Two of these a year, one pair for one snow plow robot. Together they hold a cross pin under the tail, to which a strap is hooked for towing or for tying the machine to a trailer.

Datum: the rear edge of the floor's underside, on the centre line. The floor is 5 mm mild steel and runs forward from there. The pin is 12 mm in diameter. Its axis lies across the machine, 32 mm behind the datum and 23 mm below it. The pin's head and clip need the pair's outer faces 120 mm apart, and the strap needs at least 100 mm between the lugs.

The strap pulls with up to 1.5 kN, anywhere from straight back to straight down, shared by the pair. Slush and road salt reach this area.

Half of 1.5 kN, 750 N, reaches each lug. A plain 5 mm plate of S235, laser-cut and welded under the floor, takes that easily. With outer faces 120 mm apart, it leaves 110 mm for the strap.

The eye has an 18 mm radius around a 12.2 mm hole, so 11.9 mm of steel remains all round. Bearing pressure is 750 / (12 × 5) = 12.5 MPa.

A downward pull is the harder case, because the pin hangs behind the floor. The root therefore runs 40 mm forward under the floor. About the middle of that weld the pull has a 52 mm arm: 750 × 52 / (5 × 40² / 6) = 29 MPa. Behind the floor's edge the lug is about 41 mm deep, so it is no weaker there. The front lower corner is cut away on a slope.

CAD program (build123d, mm):

```python
"""Hitch lug, seen from the side: x runs rearward and y up. The brief's datum lies at (REAR, UNDER_Z), which is (440, 275)."""

from build123d import *

PLATE = 5
PIN_HOLE = 12.2
REAR = 440
FLOOR_Z = 280
UNDER_Z = FLOOR_Z - PLATE
HITCH_AT = (472, 252)
HITCH_R = 18
HITCH_ROOT = 400

x, z = HITCH_AT
with BuildPart() as lug:
    with BuildSketch():
        with BuildLine():
            Polyline((x, z + HITCH_R), (REAR + PLATE, UNDER_Z), (HITCH_ROOT, UNDER_Z), (HITCH_ROOT, z), (REAR, z - HITCH_R), (x, z - HITCH_R))
            ThreePointArc((x, z - HITCH_R), (x + HITCH_R, z), (x, z + HITCH_R))
        make_face()
        with Locations(HITCH_AT):
            Circle(PIN_HOLE / 2, mode=Mode.SUBTRACT)
    extrude(amount=PLATE)

result = lug.part
```
